At the top of a pipetting head, one stepper turns two upright ball screws by a belt, and this part holds all three in line. From the middle of its underside, the screws stand at (±65, 0); each ends in a 696 bearing (6 x 15 x 5 mm) that enters from below, and its 6 mm shaft goes on up to a pulley. The NEMA 23 motor hangs at (0, -10), with a 38.1 mm pilot 1.6 mm high and a 47.14 mm bolt square of 5 mm holes through a 5 mm flange, and must shift by 0.5 mm to tension the belt. Two belt idlers on M4 studs stand on top at (±19, 1.75). A vertical plate at y = 42 carries the part. A neighbour begins at x = 80, and a cover 60 mm in front. Each screw pushes up with 300 N at most. 80 a year.

The two bearing seats decide how this is made: they must be parallel and 130 mm apart, so both are bored in one set-up in a milled 6061 plate of 156 x 84 x 10 mm.

Each seat is 5 mm deep and 0.03 mm wider than the bearing, which is bonded in. The hole goes on at 12.5 mm, and the shoulder this leaves takes the 300 N.

A recess of 39.1 mm around the motor's pilot allows the 0.5 mm shift. The motor's screws come from below into threads in the plate, so nothing stands in the belt's way on top. The idler studs have threads of their own.

Three M4 screws enter the rear edge. The 600 N acts 42 mm from there and pries with a lever of 5 mm, about 1.7 kN a screw, which a well tightened M4 holds.

CAD program (build123d, mm):

```python
"""Motor plate. Its underside lies at z = 204; x and y are measured from its middle."""

from typing import NamedTuple
from build123d import *

UP = (0, 0, 1)
DOWN = (0, 0, -1)
FRONT = (0, -1, 0)
BOTH = (-1, 1)
STANDING = (Align.CENTER, Align.CENTER, Align.MIN)
CUT = Mode.SUBTRACT
PITCH = {2: 0.4, 2.5: 0.45, 3: 0.5, 4: 0.7, 5: 0.8, 6: 1, 8: 1.25, 10: 1.5, 12: 1.75}  # ISO 261 coarse
CAP = "ISO4762"
LEAD_IN, BOND = 0.5, 0.03  # of bearing seats: chamfer, and play for retaining compound
BELT_SET = 0.5  # a motor shifts so far either way to tension its belt


class Screws(NamedTuple):
    """A set of like screws: where their heads bear, the way that the shanks point, what they clamp, and how deep the heads lie."""

    kind: str
    m: float
    length: float
    heads: list
    way: tuple
    grip: float
    sunk: float = 0


class Motor(NamedTuple):
    """A motor with a square flange (NEMA ICS 16)."""

    side: float
    length: float
    square: float
    m: float
    pilot: float
    shaft: float
    reach: float


SERVO = Motor(56.4, 72, 47.14, 4, 38.1, 8, 21)
BALL_696 = (6, 15, 5)


def corners(a, b):
    return [(i * a / 2, j * b / 2) for i in BOTH for j in BOTH]


def row(count, pitch, middle=0):
    return [middle + (k - (count - 1) / 2) * pitch for k in range(count)]


HEAD_X, HEAD_Y, HEAD_BACK_T = 79, 42, 8
MOTOR_PLATE_Z, MOTOR_PLATE_T = 204, 10
HEAD_TOP = MOTOR_PLATE_Z + MOTOR_PLATE_T
HEAD_SCREW_X = 65
HEAD_MOTOR_Y = -10
IDLER_AT = (19, 1.75)
MOTOR_PLATE_SCREWS = Screws(CAP, 4, 12, [(x, HEAD_Y + 3.5, MOTOR_PLATE_Z + MOTOR_PLATE_T / 2) for x in row(3, 65)], FRONT, 3.5, HEAD_BACK_T - 3.5)
HEAD_MOTOR_SCREWS = Screws(CAP, 4, 12, [(a, HEAD_MOTOR_Y + b, MOTOR_PLATE_Z - 5) for a, b in corners(SERVO.square, SERVO.square)], UP, 5)


def along(point, way, x=None):
    """A place at a point, with its z along a way."""
    return Location(Plane(point, x_dir=x, z_dir=way))


def shifted(point, way, distance):
    return tuple(Vector(point) + Vector(way) * distance)


def slab(x, y, z, r=0, axis=Axis.Z, mode=Mode.ADD):
    """A block between two limits on each axis, with the edges along one axis rounded."""
    block = Solid.make_box(*(abs(b - a) for a, b in (x, y, z)), Plane(tuple(min(limits) for limits in (x, y, z))))
    add(block.fillet(r, block.edges().filter_by(axis)) if r else block, mode=mode)


def span(size, middle=0):
    return middle - size / 2, middle + size / 2


def pins(points, way, d, length, mode=Mode.ADD):
    with Locations(*[along(p, way) for p in points]):
        Cylinder(d / 2, length, align=STANDING, mode=mode)


def drill(points, way, d, depth):
    pins(points, way, d, depth, CUT)


def countersink(points, way, d, hole):
    with Locations(*[along(p, way) for p in points]):
        Cone(d / 2, hole / 2, (d - hole) / 2, align=STANDING, mode=CUT)


def seat(points, way, d, depth):
    """A bored seat with its lead-in."""
    drill(points, way, d, depth)
    countersink(points, way, d + 2 * LEAD_IN, d)


def tap(points, way, m, depth):
    """A blind tapped hole, with the tap drill run on past the thread."""
    drill(points, way, m, depth)
    drill(points, way, m - PITCH[m], depth + 2 * PITCH[m])


def mouths(screws):
    return [shifted(head, screws.way, screws.grip) for head in screws.heads]


def tapped(screws, through=None):
    """The tapped holes that a set of screws goes into: blind, or through a wall of that thickness."""
    if through:
        drill(mouths(screws), screws.way, screws.m, through)
    else:
        tap(mouths(screws), screws.way, screws.m, screws.length - screws.grip + 2 * PITCH[screws.m])


screws = [(s * HEAD_SCREW_X, 0, MOTOR_PLATE_Z) for s in BOTH]
with BuildPart() as plate:
    slab(span(2 * HEAD_X - 2), span(2 * HEAD_Y), (MOTOR_PLATE_Z, HEAD_TOP))
    seat(screws, UP, BALL_696[1] + BOND, BALL_696[2])
    drill(screws, UP, 12.5, MOTOR_PLATE_T)
    drill([(0, HEAD_MOTOR_Y, MOTOR_PLATE_Z)], UP, SERVO.pilot + 2 * BELT_SET, 2)
    drill([(0, HEAD_MOTOR_Y, MOTOR_PLATE_Z)], UP, 14, MOTOR_PLATE_T)
    drill([(s * IDLER_AT[0], IDLER_AT[1], HEAD_TOP) for s in BOTH], DOWN, 4, MOTOR_PLATE_T)
    tapped(HEAD_MOTOR_SCREWS, MOTOR_PLATE_T)
    tapped(MOTOR_PLATE_SCREWS)

result = plate.part
```
